- Swings a breaker's phase contact 22° and drives the neutral carrier with it. Warm, closed box; 100,000 a year.
- Datum: a fixed 2 mm pin, contacts closed. Pairs (y,z) run back and up; x runs along the pin from the phase arm's middle. All mm.
- Phase arm: 1.2 thick, 4.16 bore, turns on this part. Its front edge, y=-1.3, needs a stop at z=4.6 to 7.
- Arm's spring: 3.2 outside, 2.3 inside, 6 N, from y=-6.5 to -1.3 at z=-6.
- Latch: 1.9 bore at (2,-10.6), x=3.2 to 4.0, up to 14 N; back stop at (-3.6,-9.5). Its spring, 2.3 bore, follows to x=7.6.
- Opening spring: 35 N mm, pushing up at (-4.8,4.6), x=-1.7; a reset spring likewise, x=13.7.
- Neutral carrier: x=16.55 to 18.85, needs 5 N at radius 6.9. Its arm, x=19.6, needs the same stop.
- A window at x=15.1 to 16.4 ends the opening stroke.

Both poles must move together, and the latch's pivot must keep its place. I mould it in PBT-GF30 V0: the glass stiffens it, and PBT hardly swells with moisture as PA6 would.

One bar, 3.5 x 3.2 mm at its root, does several jobs. It stops both contact arms, takes the opening spring's leg, drives the neutral carrier and ends the stroke in the window. The neutral's 5 N acts 14.6 mm from the web, so the root carries 73 N mm and stays under 20 MPa.

The 2.3 mm web and a 4.4 mm journal give 6.7 mm of bearing on the pin, which limits tilt. The arm turns on the journal, 4 mm across.

The latch turns on a 1.75 mm stud. It sits close to the web, so 14 N x 0.55 mm / 0.53 mm³ = 15 MPa. A small peg is its back stop. A short nose centres the contact spring.

Everything stands along the pin, so the mould needs no slides.

CAD program (build123d, mm):

```python
"""Phase carrier. X is the brief's y and Y its z; Z is its x less 15.6, so the phase arm's middle lies at Z = -15.6."""

from math import acos, atan2, cos, degrees, hypot, radians, sin
from build123d import *

DRAFT = 0.5
FLOOR = -21
RIM = 20.2
PIN_RUN = 2.15
STUD = (2, -10.6)
STUD_END = -7.8
LATCH_REACH = 8
RELIEF = 0.6
LATCH_RESET = 4
WEB_T = 2.3
PHASE_WEB = -14.85
JOURNAL = 4
JOURNAL_L = 4.4
BAR, BAR_X = (-4.8, -1.3, 4.6, 7.8), (-18.6, 5.2)  # the bar that couples both poles
ARM_OFF = 0.75
SEAT = -6.5
SEAT_V = -6
SEAT_T = 1.2


def polar(length, angle, start=(0, 0)):
    return start[0] + length * cos(radians(angle)), start[1] + length * sin(radians(angle))


def bearing(a, b):
    """Distance and direction from a to b."""
    return hypot(b[0] - a[0], b[1] - a[1]), degrees(atan2(b[1] - a[1], b[0] - a[0]))


STUD_FAR, STUD_WAY = bearing(STUD, (0, 0))
LATCH_WAY = STUD_WAY + degrees(acos((LATCH_REACH - RELIEF) / STUD_FAR))  # the latch presses just past the main pin, which eases its release


def polygon(points):
    return Face(Wire.make_polygon(points))


def rectangle(x0, x1, y0, y1, radius=0):
    face = polygon([(x0, y0), (x1, y0), (x1, y1), (x0, y1)])
    return face.fillet_2d(radius, face.vertices()) if radius else face


def drafted(face, root, tip, mode=Mode.ADD, plane=Plane.XY, angle=DRAFT):
    """Extrudes a face from the height root to the height tip, narrowing on the way."""
    solid = Solid.extrude_taper(face, (0, 0, abs(tip - root)), angle)
    add(plane * Pos(Z=root) * (solid if tip > root else solid.mirror(Plane.XY)), mode=mode)


def rib(x0, x1, y0, y1, root, tip, mode=Mode.ADD, plane=Plane.XY):
    drafted(rectangle(*sorted((x0, x1)), *sorted((y0, y1))), root, tip, mode, plane)


def block(x0, x1, y0, y1, z0, z1, mode=Mode.ADD):
    add(Pos(min(x0, x1), min(y0, y1), min(z0, z1)) * Solid.make_box(abs(x1 - x0), abs(y1 - y0), abs(z1 - z0)), mode=mode)


def rod(at, d, z0, z1, mode=Mode.ADD, plane=Plane.XY):
    add(plane * Pos(*at, min(z0, z1)) * Solid.make_cylinder(d / 2, abs(z1 - z0)), mode=mode)


def on_latch(along, across, swing=0):
    """A point measured from where the latch meets the tooth that holds it: away from the stud, and toward the main pin."""
    return polar(across, LATCH_WAY - swing - 90, polar(LATCH_REACH + along, LATCH_WAY - swing, STUD))


def carrier_body(web, way, outline):
    """The web, the journal of the moving contact and the seat of its spring. The contact lies toward way."""
    with BuildSketch(Plane.XY.offset(web)) as plate:
        Polygon(*outline, (SEAT - SEAT_T, -2), (SEAT - SEAT_T, SEAT_V - 2), (SEAT, SEAT_V - 2), (SEAT, SEAT_V + 1.9), (0, SEAT_V + 1.9), align=None)
        Circle(3.2)
    extrude(plate.sketch, WEB_T, dir=(0, 0, -way))
    rod((0, 0), JOURNAL, web, web + way * JOURNAL_L)
    block(SEAT - SEAT_T, SEAT, SEAT_V - 2, SEAT_V + 1.9, web, web + way * 2.5)
    block(SEAT, SEAT + 1, SEAT_V - 0.8, SEAT_V + 0.8, web, web + way * 2 * ARM_OFF)
    rod((0, 0), PIN_RUN, FLOOR, RIM, Mode.SUBTRACT)


face = PHASE_WEB + WEB_T
with BuildPart() as carrier:
    carrier_body(PHASE_WEB, -1, [(2, 0), (2, 2), (BAR[1], BAR[3]), (BAR[0], BAR[3])])
    with BuildSketch(Plane.XY.offset(PHASE_WEB)):
        Polygon((-0.8, -2), (-0.8, SEAT_V - 2), (-4.8, SEAT_V - 2), (-4.8, -11), (1.4, -12), (3.2, -9.4), (1.1, -8.8), (2.4, -2), align=None)
        with Locations(STUD):
            Circle(1.8)
    extrude(amount=WEB_T)
    rod(on_latch(-2.6, -2.32, -LATCH_RESET), 1.2, face, face + 1.1)  # stop of the latch
    rod(STUD, 1.75, face, STUD_END)
    rib(*BAR, PHASE_WEB, BAR_X[0])
    rib(*BAR, face, BAR_X[1])

result = carrier.part
```
